- Shows the type and the highest pressure of an air cylinder, readable from above and from one side.
- It sits on a long corner of the anodised aluminium body: a quarter round of 5.5 mm radius, with a flat strip 2.1 mm wide along each edge of it. Beyond the strips the surface falls away at 45 degrees.
- Along the body there is room for 30 mm.
- Oil mist, grit and wiping with rags, at 5 to 40 °C.
- The body's width may grow by no more than 0.5 mm.
- 50,000 a year, put on by hand.

To be read from two sides, the label wraps round the corner. Polyester film with its own adhesive stands oil and wiping, and a steel-rule die cuts it flat.

The film is 0.1 mm thick. Bent round 5.5 mm it stretches by only about 0.9% on its outside, so it has little urge to spring open. It adds 0.1 mm to the body's width.

An edge that ended on the curve would lift first. So the film covers the whole quarter round and runs 1.5 mm onto each flat strip, short of where the surface falls away. Legs of 2 mm leave only 0.1 mm each way across the corner, which a steel-rule die and a hand cannot keep: put on 0.5 mm off, such a label hangs 0.4 mm over the fall on one side, and a rag lifts it there. Legs of 1.5 mm leave 0.6 mm each way. The corners on these legs are rounded to 1.2 mm, as sharp ones catch on a rag. It is 20 mm long, which leaves 10 mm of the room for placing it by hand.

The part in CadQuery (millimetres):

```python
"""Type label. Wrapped round a lobe, whose centre line is its X."""

import cadquery as cq

SECTION = 45
BOLT_SQUARE = 34
LOBE_R = (SECTION - BOLT_SQUARE) / 2
LABEL_T, LABEL_R = 0.1, 1.2
TYPE_LABEL_L = 20
TYPE_LABEL_LEG = 1.5  # on a strip 2.1 wide; the rest is for die and hand

label = (
    cq.Workplane("YZ")
    .moveTo(TYPE_LABEL_LEG, LOBE_R)
    .lineTo(0, LOBE_R)
    .tangentArcPoint((-LOBE_R, 0), relative=False)
    .lineTo(-LOBE_R, -TYPE_LABEL_LEG)
    .lineTo(-LOBE_R - LABEL_T, -TYPE_LABEL_LEG)
    .lineTo(-LOBE_R - LABEL_T, 0)
    .tangentArcPoint((0, LOBE_R + LABEL_T), relative=False)
    .lineTo(TYPE_LABEL_LEG, LOBE_R + LABEL_T)
    .close()
    .extrude(TYPE_LABEL_L / 2, both=True)
    .edges("(|Z and >Y) or (|Y and <Z)")
    .fillet(LABEL_R)
)

result = label
```
